One cable guide ring stands out to the side of a robot's forearm. It needs a stiff support, 600 a year.

- Two M8 screws hold the support down on round posts, 24 mm across. They stand 50 mm apart in line with the support; the outer screw is nearer the ring.
- Datum: the inner screw, on the posts' top.
- The ring's foot is centred 237 mm outward and 17.5 mm up. It faces outward and upward, 56° above the horizontal.
- The ring has an M10 stud, 20 mm long, in its foot, which is 36 × 44 mm. Its axis lies 85 mm from the foot.
- A snagged cable may pull 300 N up or down at the ring's axis.
- The ring must be free to be turned about its stud before it is tightened.
- Indoors, on a moving arm.

A straight support with one slanted end needs no bending or welding, so I saw it from 35 mm square 6061 bar. One end is square, 20 mm inward of the inner screw. The other is cut at a slant, so that the ring's foot sits square on it.

The ring's stud goes through a plain 11 mm hole, square to the slanted face, and an M10 lock nut holds it from underneath. A thread in the bar would save the nut, but the stud is fast in the ring's foot, so the foot would come tight at one angle only; at any other it would stand up to 1.5 mm, the thread's pitch, off the face. With the nut loose, the ring turns freely. Along the stud the bar is about 21 mm thick, more than the stud's 20 mm, so a counterbore from underneath leaves 6 mm of metal under the foot. The stud stands 14 mm out of that seat, 2 mm more than the nut's height. The counterbore is 24 mm wide, for a socket spanner. Two 9 mm holes take the M8 screws right through the bar.

At the outer screw, the hole leaves 26 mm of width. The ring's axis is 235 mm beyond it, so a snag gives 300 × 235 × 6 / (26 × 35²) = 13 MPa. Under the middle of the ring's foot the bar is 17.5 mm high, and the ring's axis is 48 mm beyond. Even if only the 5.5 mm walls beside the counterbore bore the snag there, it would give 300 × 48 × 6 / (11 × 17.5²) = 26 MPa, still little for 6061. The bar is stiffer than strength alone asks, but its width also lets the slanted face carry most of the ring's foot. Aluminium needs no finish indoors.

The part in CadQuery (millimetres):

```python
"""Ring bar. y runs outward and z up; the inner screw is at y = 60, the posts' top at z = -17.5."""

import math
import cadquery as cq

CLEARANCE = {3: 3.4, 4: 4.5, 5: 5.5, 6: 6.6, 8: 9, 10: 11, 12: 13.5, 16: 17.5}

RING_BAR_SCREWS = [(0, y) for y in (60, 110)]
BAR_SIDE = 35
BAR_START = 40
BAR_END = 297
BAR_MITRE = 56
BAR_FACE = cq.Plane(
    origin=(0, BAR_END, 0),
    xDir=(1, 0, 0),
    normal=(0, math.cos(math.radians(BAR_MITRE)), math.sin(math.radians(BAR_MITRE))),
)
BAR_GRIP = 6  # between the ring's foot and its nut

half = BAR_SIDE / 2
slope = half * math.tan(math.radians(BAR_MITRE))

bar = (
    cq.Workplane("YZ")
    .polyline([(BAR_START, -half), (BAR_END + slope, -half), (BAR_END - slope, half), (BAR_START, half)])
    .close()
    .extrude(half, both=True)
)

# screw holes
bar = (
    bar.faces(">Z")
    .workplane(origin=(0, 0, half))
    .pushPoints(RING_BAR_SCREWS)
    .hole(CLEARANCE[8])
)

stud_hole = cq.Workplane(BAR_FACE).circle(CLEARANCE[10] / 2).extrude(-(BAR_GRIP + 1))

# from underneath, with room for a socket spanner
nut_seat = cq.Workplane(BAR_FACE).workplane(offset=-BAR_GRIP).circle(24 / 2).extrude(-BAR_SIDE)

result = bar.cut(stud_hole).cut(nut_seat)
```
